Close the back of a robot's elbow barrel with a lid that also carries two cable couplings, so that the couplings come out with it for service.

Work from the barrel's centre, with x to the robot's left and y up. The barrel's rear face is 156 mm outside and 124 mm inside, with six M4 threads on a 140 mm circle, the first on the x axis. Inside, a twin clip for the couplings is held by one M5 screw at (4, 14), with a nut outside. Two motor leads, 9 and 5 mm, leave at (20, −30) through a bought split grommet that needs a 24 mm hole.

Expect grinding dust, and now and then a hand leaning on the lid with 200 N. The arm swings fast, so keep it light. We build 200 robots a year with one lid each.

A flat disc does all of this, so it is laser cut from 2.28 mm DC01 sheet and painted. No bend or second operation is needed.

The diameter is 155 mm, so the edge stays 0.5 mm inside the barrel's rim and cannot catch. Six 4.5 mm holes on the 140 mm circle put the screws in the middle of the 16 mm rim.

A hand pushing with 200 N at the centre bends the disc by about 0.2 mm, taken as simply supported on the screw circle. That is stiff enough for a hand, but a dry joint with screws 70 mm apart doesn't keep fine dust out. The lid therefore goes on with a bead of sealant round the rim, laid afresh each time it has been off.

The clip needs only one 5.5 mm hole at (4, 14), and the grommet its 24 mm hole at (20, −30). The grommet is split, so it goes round the leads once they are through the hole. Its bore is 15 mm, and the two leads leave just over half of that open, so the same sealant fills the gap round them.

The part in CadQuery (millimetres):

```python
"""Rear cover."""

import cadquery as cq

CLEARANCE = {3: 3.4, 4: 4.5, 5: 5.5, 6: 6.6, 8: 9, 10: 11, 12: 13.5, 16: 18}
MEDIUM = 2.28

BARREL_R = 78

GROMMET_AT, GROMMET_D = (20, -30), 24
COUPLING_SCREW = (4, 14)

result = (
    cq.Workplane("XY")
    .circle(BARREL_R - 0.5)
    .extrude(MEDIUM)
    .polarArray(BARREL_R - 8, 0, 360, 6)
    .circle(CLEARANCE[4] / 2)
    .cutThruAll()
    .pushPoints([GROMMET_AT])
    .circle(GROMMET_D / 2)
    .cutThruAll()
    .pushPoints([COUPLING_SCREW])
    .circle(CLEARANCE[5] / 2)
    .cutThruAll()
)
```
